A vacuum gripper's suction cup needs something to hang on that also lets the air through. Lengths count outward from the face of the gripper's inner bracket, in mm.

- The bracket is 2 thick with a 5.3 hole. An air fitting comes through it from inside, with an M5 thread 8 long that is coated with sealant, and must clamp this part to the bracket.
- The gripper's housing ends at 10.4. This part passes through an oval window there, 34 × 18; the cup, 32 across, has to stay outside.
- The cup is soft silicone. Its neck is 4.3 thick with a 5.7 hole and a flat top 12 across. Pupils change it by hand, without tools.
- Vacuum down to −45 kPa; a stuck cup pulls with up to 36 N.
- The fitting's hose barbs have a bore of 1.5, and this part must not throttle them further.
- One per gripper, 1,500 a year.

All features lie on one axis, so this is a bar-turned piece in 6061-T6, 17 mm long.

The body is 12 mm across, like the cup's flat top, and 11 mm long. Its shoulder therefore stands 0.6 mm outside the housing and keeps the cup clear of the window.

A 6 mm nipple follows, 4.3 mm long to match the cup's neck, and slightly larger than its hole so that it seals. It ends in a 7.2 mm bead with a tapered front. The cup is pushed over the taper and snaps behind the bead's square back, which takes the 36 N pull; no tool is needed.

At the bracket's end, an M5 thread 7.3 mm deep takes the 6 mm of the fitting that comes through. The fitting thus tightens on the bracket before it bottoms.

The air bore is 2.5 mm, with almost three times the area of the barbs, and leaves 1.75 mm of wall in the nipple.

CAD program (CadQuery, mm):

```python
"""Cup stem."""

import math
import cadquery as cq

BRACKET_T = 2
STEM_D = 12
STEM_L = 11
NIPPLE_D, NIPPLE_L, BEAD_D, BEAD_L, AIR_D, FITTING_L = 6, 4.3, 7.2, 1.7, 2.5, 8
POINT = 140

TAP_D, TAP_PITCH = 5, 0.8
TAP_DEPTH = FITTING_L - BRACKET_T + 1.3
DRILL_R = (TAP_D - TAP_PITCH) / 2
DRILL_DEPTH = TAP_DEPTH + 1.5 * TAP_PITCH + 0.1
DRILL_TIP = DRILL_DEPTH + DRILL_R / math.tan(math.radians(POINT / 2))

BEAD_Z = STEM_L + NIPPLE_L  # the cup hangs on this bead
STEM_OUTLINE = [
    (AIR_D / 2, 0),
    (STEM_D / 2 - 0.3, 0),
    (STEM_D / 2, 0.3),
    (STEM_D / 2, STEM_L - 0.5),
    (STEM_D / 2 - 0.5, STEM_L),
    (NIPPLE_D / 2, STEM_L),
    (NIPPLE_D / 2, BEAD_Z),
    (BEAD_D / 2, BEAD_Z),
    (BEAD_D / 2, BEAD_Z + 0.4),
    (NIPPLE_D / 2 - 0.4, BEAD_Z + BEAD_L),
    (AIR_D / 2, BEAD_Z + BEAD_L),
]

# tapped hole that enters upward from the foot, with its pilot and drill point
stem_hole = (
    cq.Workplane("XZ")
    .polyline([
        (0, -0.5),
        (TAP_D / 2, -0.5),
        (TAP_D / 2, TAP_DEPTH),
        (DRILL_R, TAP_DEPTH),
        (DRILL_R, DRILL_DEPTH),
        (0, DRILL_TIP),
    ])
    .close()
    .revolve(360, (0, 0), (0, 1))
)

result = (
    cq.Workplane("XZ")
    .polyline(STEM_OUTLINE)
    .close()
    .revolve(360, (0, 0), (0, 1))
    .cut(stem_hole)
)
```
